This block is half of a closed ring of NF3 plasma and takes up 1.8 kW of heat; a twin, turned 180° about z, lies 77 mm away along x, 1 mm clear. From the leg's middle, cross channels meet the twin at y = ±56 through alumina rings 39 x 32 x 2.7 mm inside 3.5 mm O-rings, with M6 bolts at z = ±38 in sleeves 9.3 mm wide, collars 18. At y = -96 a port block brings a 25 mm bore, water at 6.9 bar through (x, z) = (±13, ±22), and M4 screws at x = -25.5, -0.2, 19.2 and 44.5, z = ±43. Ferrite surrounds the leg for y = ±25, with a window from x = -27 to 22.25 and z = ±32.25, and a live coil reaches x = -23.5, y = ±29. The z faces at ±49.5 carry clamps (M4 at ±12, -38), bars (M5 at 9.5, -76) and an earth lead (M4 at 30, -73); a pillar sits at x = -32 (M5 at y = -71, z = ±35). Yearly need: 400.

Heat, vacuum and fluorine call for one solid, cooled piece. I mill it from 6061-T6 and hard anodise it 55 µm, with threads, seal lands and the earth lead's seat masked, as the coat insulates.

- **Channels:** a 25 mm leg meets 26 mm cross channels with ball ends. Junctions, and mouths and lips facing the twin, are rounded R1 to R2 so that the coat closes.
- **Water:** four 7 mm holes, gun-drilled 167 mm deep, pass 5.5 mm from the cross channels. Plugged 8 mm cross holes at y = 71 join them in pairs.
- **Waist:** 40 x 60 mm leaves 2.25 mm to the ferrite on three sides for a heat-conducting filling. The back is cut away for y = ±33, clear of the live coil.
- **Breaks:** a groove 1.7 mm deep plus the 1 mm gap seats the ring and squeezes the O-ring by 23%. A lip at one joint enters the twin's seat and shields the seal; this block has the matching seat at the other.
- **Bolts:** 18.5 mm bores end on a 14 mm web with 9.5 mm holes; the other joint is tapped M6.

The part in FreeCAD (millimetres):

```python
"""Inlet plasma block."""

import math

import FreeCAD as App
import Part
from FreeCAD import Vector

X, Y, Z = Vector(1, 0, 0), Vector(0, 1, 0), Vector(0, 0, 1)
BOTH = (-1, 1)
PIPE = 13.16
PIPE_DEPTH = 14.5
JACK = 2.84  # 4-40 UNC
PITCH = {3: 0.5, 4: 0.7, 5: 0.8, 6: 1.0, PIPE: 1.337, JACK: 0.635}
TAP_DRILL = {3: 2.5, 4: 3.3, 5: 4.2, 6: 5, PIPE: 11.5}
PLATE_SCREWS = [(77.5, 71), (77.5, -43), (314, 71), (331, -67)]  # in the whole unit's frame, where this block is turned 180° about z; the third enters the pillar
LEG_PITCH = 77
PORT_OFFSET = 9.5
BLOCK_W = 99
BLOCK_TOP = 127
BLOCK_SEAT = 96
SIDE = BLOCK_W / 2
BLOCK_SCREWS = [(PORT_OFFSET + x, -BLOCK_TOP, s * 43) for x in (-35, -9.7, 9.7, 35) for s in BOTH]
TAP = 9.5  # depth of the small blind threads
TUBE_R = 22
WATER_D, TURN_D, WATER_X, TURN_Y, OVERRUN = 7, 8, 13, 71, 4  # drilled passages and the holes that cross them
WATER_HOLES = [(s * WATER_X, -BLOCK_SEAT, t * TUBE_R) for s in BOTH for t in BOTH]
BREAK_GROOVE = (31.5, 48, 1.7)
CHANNEL_D, CROSS_D, CROSS_Y, GAP = 25, 26, 56, 1
JUNCTION_R, MOUTH_R, LIP_R = 2, 1.5, 1  # hard anodising closes only over round edges
BACK, JOINT, FAR_END = -32, (LEG_PITCH - GAP) / 2, 82
FLANGE_END, FLANGE_T, FLANGE_TAP = 2 * PORT_OFFSET - BACK, 11, 12.5
FLANGE_THREADS = [(x, -BLOCK_SEAT, z) for x, _, z in BLOCK_SCREWS]
WAIST_X, WAIST_Y, WAIST_Z, COIL_ROOM = 20, 30, 30, 33
LIP_H, LIP_SEAT_D, LIP_SEAT_DEPTH = 2, 34.2, 2.3
BOLT_Z, BOLT_SEAT_X, BOLT_BORE_D, BOLT_HOLE_D, BOLT_TAP = 38, 24, 18.5, 9.5, 15
BOLT_HOLES = [(BACK, CROSS_Y, s * BOLT_Z) for s in BOTH]
BOLT_THREADS = [(JOINT, -CROSS_Y, s * BOLT_Z) for s in BOTH]
TURN_PORTS = [(BACK, TURN_Y, s * TUBE_R) for s in BOTH]
BAR_SCREW_Y, BAR_TAP = -76, 13
CLAMP_SCREWS = [(s * 12, -38) for s in BOTH]
PILLAR_Y = -PLATE_SCREWS[2][1]
PILLAR_SCREWS = [(BACK, PILLAR_Y, s * 35) for s in BOTH]
LINK_SCREW = (30, -73, SIDE)


def brick(x, y, z):
    return Part.makeBox(x[1] - x[0], y[1] - y[0], z[1] - z[0], Vector(x[0], y[0], z[0]))


def drill(body, points, way, d, depth):
    """Drill at each point, into the face whose outward normal is way."""
    return body.cut([Part.makeCylinder(d / 2, depth, Vector(*p), way * -1) for p in points])


def tap(body, points, way, size, depth):
    body = drill(body, points, way, TAP_DRILL[size], depth + 1.5 * PITCH[size])
    return drill(body, points, way, size, depth)


def is_junction(edge):
    """True for the curved edges where the channel breaks into the cross channels."""
    if edge.Degenerated or isinstance(edge.Curve, Part.Line):
        return False
    mid = edge.valueAt((edge.FirstParameter + edge.LastParameter) / 2)
    return mid.y > 1 - BLOCK_SEAT and abs(math.hypot(mid.x, mid.z) - CHANNEL_D / 2) < 0.01


def is_rim(edge, d, x):
    """True for a circle of diameter d centred at x."""
    if edge.Degenerated or not isinstance(edge.Curve, Part.Circle):
        return False
    return abs(edge.Curve.Radius - d / 2) + abs(edge.Curve.Center.x - x) < 0.01


def make_plasma_block():
    """Half of the loop: one leg, waisted for the cores, and half of each cross channel."""
    body = brick((BACK, FLANGE_END), (-BLOCK_SEAT, FLANGE_T - BLOCK_SEAT), (-SIDE, SIDE))
    body = body.multiFuse([
        brick((BACK, JOINT), (-BLOCK_SEAT, -WAIST_Y), (-SIDE, SIDE)),
        brick((-WAIST_X, WAIST_X), (-WAIST_Y, WAIST_Y), (-WAIST_Z, WAIST_Z)),
        brick((BACK, JOINT), (WAIST_Y, FAR_END), (-SIDE, SIDE)),
    ])
    body = body.cut(brick((BACK, -WAIST_X), (-COIL_ROOM, COIL_ROOM), (-SIDE, SIDE)))  # clear of the live primary
    body = body.removeSplitter()

    near, far = [(JOINT, s * CROSS_Y, 0) for s in BOTH]
    body = drill(body, [far], X, *BREAK_GROOVE[1:])
    lip = Part.makeCylinder(BREAK_GROOVE[0] / 2, BREAK_GROOVE[2] + LIP_H,
                            Vector(JOINT - BREAK_GROOVE[2], CROSS_Y, 0), X)
    body = body.fuse(lip)  # the lip shields spacer and seal from the plasma
    body = drill(body, [near], X, LIP_SEAT_D, LIP_SEAT_DEPTH)
    body = drill(body, [(JOINT + LIP_H, s * CROSS_Y, 0) for s in BOTH], X, CROSS_D, JOINT + LIP_H)
    body = body.cut([Part.makeSphere(CROSS_D / 2, Vector(0, s * CROSS_Y, 0), X * -1, 0, 90, 360) for s in BOTH])
    body = drill(body, [(0, -BLOCK_SEAT, 0)], Y * -1, CHANNEL_D, BLOCK_SEAT + CROSS_Y)
    body = body.makeFillet(JUNCTION_R, [e for e in body.Edges if is_junction(e)])
    for d, x, r in ((CROSS_D, JOINT + LIP_H, MOUTH_R), (CROSS_D, JOINT - LIP_SEAT_DEPTH, MOUTH_R),
                    (BREAK_GROOVE[0], JOINT + LIP_H, LIP_R), (LIP_SEAT_D, JOINT, LIP_R)):
        body = body.makeFillet(r, [e for e in body.Edges if is_rim(e, d, x)])

    body = drill(body, WATER_HOLES, Y * -1, WATER_D, BLOCK_SEAT + TURN_Y)
    body = drill(body, TURN_PORTS, X * -1, TURN_D, WATER_X - BACK + OVERRUN)
    body = tap(body, TURN_PORTS, X * -1, PIPE, PIPE_DEPTH)
    body = tap(body, FLANGE_THREADS, Y * -1, 4, FLANGE_TAP)
    body = drill(body, BOLT_HOLES, X * -1, BOLT_BORE_D, BOLT_SEAT_X - BACK)
    body = drill(body, BOLT_HOLES, X * -1, BOLT_HOLE_D, JOINT - BACK)
    body = tap(body, BOLT_THREADS, X, 6, BOLT_TAP)
    body = tap(body, [LINK_SCREW], Z, 4, TAP)
    for s in BOTH:
        body = tap(body, [(x, y, s * SIDE) for x, y in CLAMP_SCREWS], Z * s, 4, TAP)
        body = tap(body, [(PORT_OFFSET, BAR_SCREW_Y, s * SIDE)], Z * s, 5, BAR_TAP)
    return body


result = tap(make_plasma_block(), PILLAR_SCREWS, X * -1, 5, BAR_TAP)
Part.show(result)
```
